A ring gear on the vehicle side has to turn a small absolute encoder exactly 20 times per turn of the swivel. This pinion sits on the encoder's shaft.

- Ring: 160 teeth, module 1.75, 20° pressure angle, profile shift +0.5, teeth cut 0.06 mm thin for backlash. Its teeth run from 12.5 to 45.5 mm above the encoder's flange face.
- Centre distance: 148.84 mm.
- Shaft: Ø6, ending 16.5 mm above the flange face, with a flat 0.5 mm deep over its last 7 mm.
- Bracket: its top lies 8 mm above the flange face.

The load is only the encoder's own friction. Backlash shows up directly as steering error, so keep it small. Make 100 a year.

Twenty turns from 160 teeth means eight teeth, and that is few. Without profile shift a hob would undercut them; the limit for eight teeth is about +0.53. I take +0.55, which also gives the centre distance: 1.75 × (84 + 0.5 + 0.55) = 148.84 mm. Teeth of full thickness would mesh without play at 148.76 mm, so the other 0.08 mm gives 0.06 mm of backlash. I cut the pinion's teeth 0.06 mm thin, like the ring's, and the whole comes to 0.18 mm, or 0.07° of swivel.

With that shift a full-height tooth would run to a point at Ø19.4. I turn the tips to Ø18, which leaves a land of 1.3 mm.

C45 is hobbed and blackened. The hub is Ø11.4, just under the root diameter of 11.55, so the hob runs out over it. It is 10 mm long and starts 1 mm above the bracket. The teeth are 9.5 mm wide and lie wholly within the ring's.

The 6 mm bore is reamed 8.5 mm deep and takes 7.5 mm of shaft. An M2.5 set screw, 5 mm up the hub, bears on the flat.

The part in build123d (millimetres):

```python
"""Encoder pinion. z = 0 is the hub's lower end, 9 mm above the encoder's flange face."""

import math
from build123d import *

def polar(radius, angle):
    return radius * math.cos(math.radians(angle)), radius * math.sin(math.radians(angle))


REAM_STOCK = 0.15
MOUTH = 0.3
SLEW_MODULE = 1.75
SENSOR_TEETH, SENSOR_SHIFT, SENSOR_TIP_D, SENSOR_BACKLASH = 8, 0.55, 18, 0.06
SENSOR_HUB_D = 11.4
SENSOR_HUB_L = 10
SENSOR_W = 9.5
SET_SCREW = 2.5
SET_SCREW_Z = 5
ENCODER_SHAFT_D = 6
SENSOR_BORE_L = 8.5


def chamfered(points):
    """Corner points (a, b) or (a, b, chamfer) of a closed outline, with the chamfers cut."""
    out = []
    for before, here, after in zip([points[-1], *points], points, [*points[1:], points[0]]):
        for other in (before, after) if len(here) > 2 else (None,):
            step = here[2] / math.dist(here[:2], other[:2]) if other else 0
            out.append(tuple(h + (o - h) * step for h, o in zip(here[:2], other or here)))
    return out


def section(*points):
    """Half section of a turned piece from corners (diameter, z) or (diameter, z, chamfer)."""
    with BuildSketch(Plane.XZ) as half:
        with BuildLine():
            Polyline(*chamfered([(p[0] / 2, *p[1:]) for p in points]), close=True)
        make_face()
    return half.sketch


def flank(module, teeth, shift=0, backlash=0, pressure=20, tip=None, root=None):
    """One involute flank as (radius, half the tooth's angle), root first. Without a given root it has a hob's fillet."""
    alpha, pitch = math.radians(pressure), module * teeth / 2
    base, tip = pitch * math.cos(alpha), tip or pitch + module * (1 + shift)
    involute = lambda a: math.tan(a) - a
    half = lambda r: math.degrees((math.pi / 2 + 2 * shift * math.tan(alpha) - backlash / module) / teeth + involute(alpha) - involute(math.acos(min(base / r, 1))))
    if root:
        return [(r, half(r)) for r in (root + (tip - root) * k / 5 for k in range(6))]
    root = pitch - module * (1.25 - shift)
    start = root + 0.4 * module
    foot = min(math.degrees(0.25 * module / root), 0.7 * (180 / teeth - half(start)))
    fillet_points = [(root, half(start) + foot), (root + 0.13 * module, half(start) + 0.4 * foot)]
    return fillet_points + [(r, half(r)) for r in (start + (tip - start) * k / 6 for k in range(7))]


def toothed(teeth, side, phase=0):
    """The outline of a gear with that flank; a tooth stands at the angle phase."""
    (root, foot), (tip, crest), edges = side[0], side[-1], []
    for middle in (phase + 360 * k / teeth for k in range(teeth)):
        point = lambda radius, angle: Vector(polar(radius, middle + angle))
        edges += [Edge.make_spline([point(r, -a) for r, a in side]), Edge.make_three_point_arc(point(tip, -crest), point(tip, 0), point(tip, crest)),
                  Edge.make_spline([point(r, a) for r, a in reversed(side)]), Edge.make_three_point_arc(point(root, foot), point(root, 180 / teeth), point(root, 360 / teeth - foot))]
    return Face(Wire(edges))


def cutter(*points):
    """What a tool takes out of a hole whose mouth is at z = 0, from corners (diameter, depth) going down."""
    with BuildPart() as hole:
        revolve(section((0, 0), *[(d, -depth) for d, depth in points], *([(0, -points[-1][1])] if points[-1][0] else [])), Axis.Z)
    return hole.part


def drill_point(d, depth):
    return (d, depth), (0, depth + d / 2 / math.tan(math.radians(59)))


def plain(d, depth):
    return cutter((d, 0), (d, depth))


def reamed(d, depth):
    return cutter((d + 2 * MOUTH, 0), (d, MOUTH), (d, depth), (d - REAM_STOCK, depth), *drill_point(d - REAM_STOCK, depth + 1))


FACING = {"+Z": (0, 0, 0), "-Z": (180, 0, 0), "+X": (0, 90, 0), "-X": (0, -90, 0), "+Y": (-90, 0, 0), "-Y": (90, 0, 0)}


def on(points, z=None, face="+Z"):
    """Places on a face that looks that way: points (x, y) at the height z, or points (x, y, z)."""
    return [Location((*p, z) if len(p) == 2 else p, FACING[face]) for p in points]


def holes(tool, points, z=None, face="+Z"):
    with Locations(*on(points, z, face)):
        add(tool, mode=Mode.SUBTRACT)


MIDDLE = [(0, 0)]
SET_SCREW_AT = (0, -SENSOR_HUB_D / 2, SET_SCREW_Z)

with BuildPart() as pinion:
    revolve(section((0, 0), (SENSOR_HUB_D, 0, MOUTH), (SENSOR_HUB_D, SENSOR_HUB_L), (0, SENSOR_HUB_L)), Axis.Z)
    extrude(Pos(0, 0, SENSOR_HUB_L) * toothed(SENSOR_TEETH, flank(SLEW_MODULE, SENSOR_TEETH, SENSOR_SHIFT, SENSOR_BACKLASH, tip=SENSOR_TIP_D / 2)), SENSOR_W)
    holes(reamed(ENCODER_SHAFT_D, SENSOR_BORE_L), MIDDLE, 0, "-Z")
    holes(plain(SET_SCREW, SENSOR_HUB_D / 2), [SET_SCREW_AT], face="-Y")

result = pinion.part
```
